Design one jaw shape that serves both sides of an angular gripper. Datum: the pivot axis, a 4 mm hardened dowel; the gripper's centreline is 6.5 mm inboard.

- The jaw swings 16° in a 12.2 mm slot. The slot's end, a 13 mm half round across its height, is 27 mm behind.
- A 4 × 13 × 5 mm ball bearing sits 16.5 mm behind and 5 mm outboard on a 4 h6 × 12 pin. It takes 121 N.
- A rubber pad, 24 × 12 × 3 mm, meets its twin on the centreline, its middle 31 mm ahead. It has three studs at 8 mm pitch: necks 4.4 mm across and 3.3 mm long, heads 6.1 mm. Grip is 52 N.
- A spring, 8.5 mm across, spans both jaws 10.8 mm ahead. It is 14.9 mm long closed, pushes with 14 to 28 N, and tilts as they swing. Behind it the jaw's outer flank has an M5 thread, empty in this version.

Oil mist, greased pivot, 1,000 a year.

C45 steel, milled from flat bar and zinc plated, can run straight on the dowel and hold a pressed pin. The jaw is 12 mm thick and symmetrical about its mid-plane, so turned over it serves the other side.

The tail is a fork. Lands 5.1 mm apart hold the bearing's inner ring, and a 5.5 mm relief ahead of them clears the outer ring. The pin hole is 3.97 mm for a press fit. A 5 mm tail radius keeps clear of the slot's round end.

The spring's pocket is 10 mm across with a ball-shaped floor that centres the coil. Its mouth is countersunk where the spring leans. This is the weak section: 52 N × 20.2 mm on two walls taken as 0.7 × 9.4 mm gives about 50 MPa, low for this steel.

The finger is 6 mm thick. Holes of 4.5 mm grip the studs over 3.5 mm, which stretches the necks by 0.2 mm, and 6.5 mm counterbores let the heads snap open.

The part in FreeCAD (millimetres):

```python
"""Jaw."""

import math
import FreeCAD as App
import Part
from FreeCAD import Vector

HEAD = 25  # oversize, for cuts that run right through the jaw
PIVOT_X = 6.5
HOLE_CHAMFER = 0.3
JAW_T = 12
JAW_EDGE = 0.25
PAD_L = 24
PAD_T = 3
SEAT_X = PAD_T - PIVOT_X  # the pads meet on the gripper's centreline
FINGER_T = 6
BACK_X = SEAT_X + FINGER_T
STEP, STEP_Y, STEP_CHAMFER = 1.2, -18.8, 0.5
INNER_X = SEAT_X - STEP
PAD_PLAY = 0.2
TIP_Y = STEP_Y - PAD_PLAY - PAD_L
TIP_R = 3
FLANK_ANGLE, FLANK_BLEND_R = 13, 12
WAIST_R = 8  # hollow between the pivot's boss and the tail
ROLLER_X, ROLLER_Y = 5, 16.5
ROLLER_TO_FLANK = 5.9
TAIL_R = 5  # 0.2 clear of the slot's round end with the jaw open and lying on a cheek
FORK, FORK_Y = 5.1, 7.5  # the lands round the pin hold the roller's inner ring, with 0.1 of play
FORK_CHAMFER = 0.5  # leads the roller in, and keeps the lands inside its outer ring
FORK_RELIEF, FORK_RELIEF_R = 5.5, 2.5  # ahead of the lands the cheeks stand clear of the outer ring
FORK_RELIEF_GAP, LAND_Y = 0.2, ROLLER_Y - 2.5  # from the fork's floor to the lands
JAW_BORE_D = 4.07  # runs greased on the pivot pin
ROLLER_PIN_HOLE_D = 3.97  # the h6 pin is 0.01 to 0.03 tight
SPRING_Y = -10.8
POCKET_D, POCKET_SINK = 10, 3  # its floor is a greased ball seat that centres the spring's end
POCKET_MOUTH_D, POCKET_MOUTH_ANGLE, POCKET_MOUTH_SHIFT = 10.6, 60, 0.4  # countersunk towards the pivot, where the spring leans
FLANK_THREAD_D = 5
FLANK_SINK = 0.3  # its countersink bites only on the high side of the sloping flank
STUD_COUNT, STUD_PITCH = 3, 8
STUD_BORE_D = 6.5
STUD_HOLE_D, STUD_GRIP = 4.5, 3.5
PAD_Y = TIP_Y + PAD_L / 2
POCKET_X = INNER_X + POCKET_SINK

X, Z = Vector(1, 0, 0), Vector(0, 0, 1)


def flank_x(y):
    """The jaw's outer flank."""
    slope = math.radians(FLANK_ANGLE)
    return ROLLER_X + ROLLER_TO_FLANK / math.cos(slope) + (y - ROLLER_Y) * math.tan(slope)


def short_arc(start, end, centre):
    """The shorter arc round centre from start to end."""
    middle = centre + ((start - centre) + (end - centre)).normalize() * (start - centre).Length
    return Part.Arc(start, middle, end).toShape()


def jaw_outline():
    """The jaw seen along its pivot."""
    kink_y = ROLLER_Y - (flank_x(ROLLER_Y) - BACK_X) / math.tan(math.radians(FLANK_ANGLE))
    roller, boss_r = Vector(ROLLER_X, ROLLER_Y, 0), -INNER_X
    turn = App.Rotation(Z, -FLANK_ANGLE)
    outward, back = turn.multVec(Vector(1, 0, 0)), turn.multVec(Vector(0, 1, 0))
    outer, end = roller + outward * ROLLER_TO_FLANK, roller + back * TAIL_R
    corner_centre = roller + outward * (ROLLER_TO_FLANK - TAIL_R)
    corner = corner_centre + back * TAIL_R
    # the waist touches both the boss and the tail
    to_boss, to_tail = boss_r + WAIST_R, TAIL_R + WAIST_R
    lean = math.degrees(math.acos((to_boss**2 + roller.Length**2 - to_tail**2) / (2 * to_boss * roller.Length)))
    waist = App.Rotation(Z, lean).multVec(roller) * (to_boss / roller.Length)
    on_boss, on_tail = waist * (boss_r / to_boss), roller + (waist - roller) * (TAIL_R / to_tail)
    # the blend between the finger's back and the flank
    blend = FLANK_BLEND_R * math.tan(math.radians(FLANK_ANGLE / 2))
    blend_start = Vector(BACK_X, kink_y - blend, 0)
    blend_end = Vector(BACK_X, kink_y, 0) + back * blend
    inner = Vector(INNER_X, 0, 0)
    finger = Part.makePolygon([
        inner,
        Vector(INNER_X, STEP_Y + STEP_CHAMFER, 0),
        Vector(INNER_X + STEP_CHAMFER, STEP_Y, 0),
        Vector(SEAT_X, STEP_Y, 0),
        Vector(SEAT_X, TIP_Y, 0),
        Vector(BACK_X, TIP_Y, 0),
        blend_start,
    ])
    return Part.Face(Part.Wire(finger.Edges + [
        short_arc(blend_start, blend_end, blend_start + X * FLANK_BLEND_R),
        Part.LineSegment(blend_end, outer).toShape(),
        short_arc(outer, corner, corner_centre),
        Part.LineSegment(corner, end).toShape(),
        short_arc(end, on_tail, roller),
        short_arc(on_tail, on_boss, waist),
        short_arc(on_boss, inner, Vector(0, 0, 0)),
    ]))


def fork_lands():
    """The inner skin of both cheeks, chamfered round the tail."""
    skin = jaw_outline().translated(Z * (FORK / 2)).extrude(Z * (2 * FORK_CHAMFER))
    land = skin.common(Part.makeBox(2 * HEAD, HEAD, HEAD, Vector(-HEAD, FORK_Y, 0))).Solids[0]
    rim = [e for e in land.Edges
           if abs(e.CenterOfMass.z - FORK / 2) < 0.001 and e.CenterOfMass.y > FORK_Y + 0.01]
    land = land.makeChamfer(FORK_CHAMFER, rim)
    land = land.common(Part.makeBox(2 * HEAD, HEAD, HEAD, Vector(-HEAD, LAND_Y, 0)))
    return [land, land.mirror(Vector(0, 0, 0), Z)]


def countersunk_hole(at, way, radius, sink_radius, depth, angle=90):
    """A drill that enters at a point and runs along way."""
    sink_depth = sink_radius / math.tan(math.radians(angle / 2))
    return Part.makeCylinder(radius, depth, at, way).fuse(Part.makeCone(sink_radius, 0, sink_depth, at, way))


jaw = jaw_outline().translated(Z * (-JAW_T / 2)).extrude(Z * JAW_T)

# the tip follows the pad's corners, and the edge break runs round it
jaw = jaw.makeFillet(TIP_R, [e for e in jaw.Edges
                             if e.CenterOfMass.y < TIP_Y + 0.01 and e.BoundBox.XLength > 1])
edge_break = []
for e in jaw.Edges:
    if e.CenterOfMass.y < TIP_Y + TIP_R + 1:
        if e.BoundBox.XLength < 1:
            edge_break.append(e)
    elif abs(e.CenterOfMass.z) > JAW_T / 2 - 0.001:
        edge_break.append(e)
jaw = jaw.makeChamfer(JAW_EDGE, edge_break)

# fork for the roller: chamfered lands round the pin, and a relief ahead of them
for y, width in ((FORK_Y, FORK), (LAND_Y, FORK + 2 * FORK_CHAMFER)):
    jaw = jaw.cut(Part.makeBox(2 * HEAD, HEAD, width, Vector(-HEAD, y, -width / 2)))
for land in fork_lands():
    jaw = jaw.fuse(land)
jaw = jaw.removeSplitter()
relief_y = FORK_Y + FORK_RELIEF_GAP
relief = Part.makeBox(2 * HEAD, LAND_Y + FORK_RELIEF_R - relief_y, FORK_RELIEF,
                      Vector(-HEAD, relief_y, -FORK_RELIEF / 2))
relief = relief.makeFillet(FORK_RELIEF_R, [e for e in relief.Edges if e.Length > HEAD])
jaw = jaw.cut(relief)

# pivot and roller pin
for x, y, d in ((0, 0, JAW_BORE_D), (ROLLER_X, ROLLER_Y, ROLLER_PIN_HOLE_D)):
    for side in (1, -1):
        jaw = jaw.cut(countersunk_hole(Vector(x, y, side * JAW_T / 2), Z * -side,
                                       d / 2, d / 2 + HOLE_CHAMFER, JAW_T))

# spring pocket, and the tapped hole behind it
pocket = Vector(POCKET_X, SPRING_Y, 0)
jaw = jaw.cut(Part.makeSphere(POCKET_D / 2, pocket, -X))
jaw = jaw.cut(Part.makeCylinder(POCKET_D / 2, POCKET_D, pocket, -X))
jaw = jaw.cut(Part.makeCylinder(FLANK_THREAD_D / 2, 2 * HEAD, Vector(-HEAD, SPRING_Y, 0), X))
jaw = jaw.cut(countersunk_hole(Vector(INNER_X, SPRING_Y + POCKET_MOUTH_SHIFT, 0), X,
                               FLANK_THREAD_D / 2, POCKET_MOUTH_D / 2, POCKET_D / 2, POCKET_MOUTH_ANGLE))
jaw = jaw.cut(countersunk_hole(Vector(flank_x(SPRING_Y) + FLANK_SINK + 1, SPRING_Y, 0), -X,
                               FLANK_THREAD_D / 2, FLANK_THREAD_D / 2 + 1, FINGER_T))

# the pad's stud heads snap out into counterbores
for i in range(STUD_COUNT):
    y = PAD_Y + (i - (STUD_COUNT - 1) / 2) * STUD_PITCH
    jaw = jaw.cut(Part.makeCylinder(STUD_BORE_D / 2, FINGER_T + 1 - STUD_GRIP, Vector(BACK_X + 1, y, 0), -X))
    jaw = jaw.cut(countersunk_hole(Vector(SEAT_X, y, 0), X,
                                   STUD_HOLE_D / 2, STUD_HOLE_D / 2 + HOLE_CHAMFER, FINGER_T))

result = jaw.removeSplitter()
Part.show(result)
```
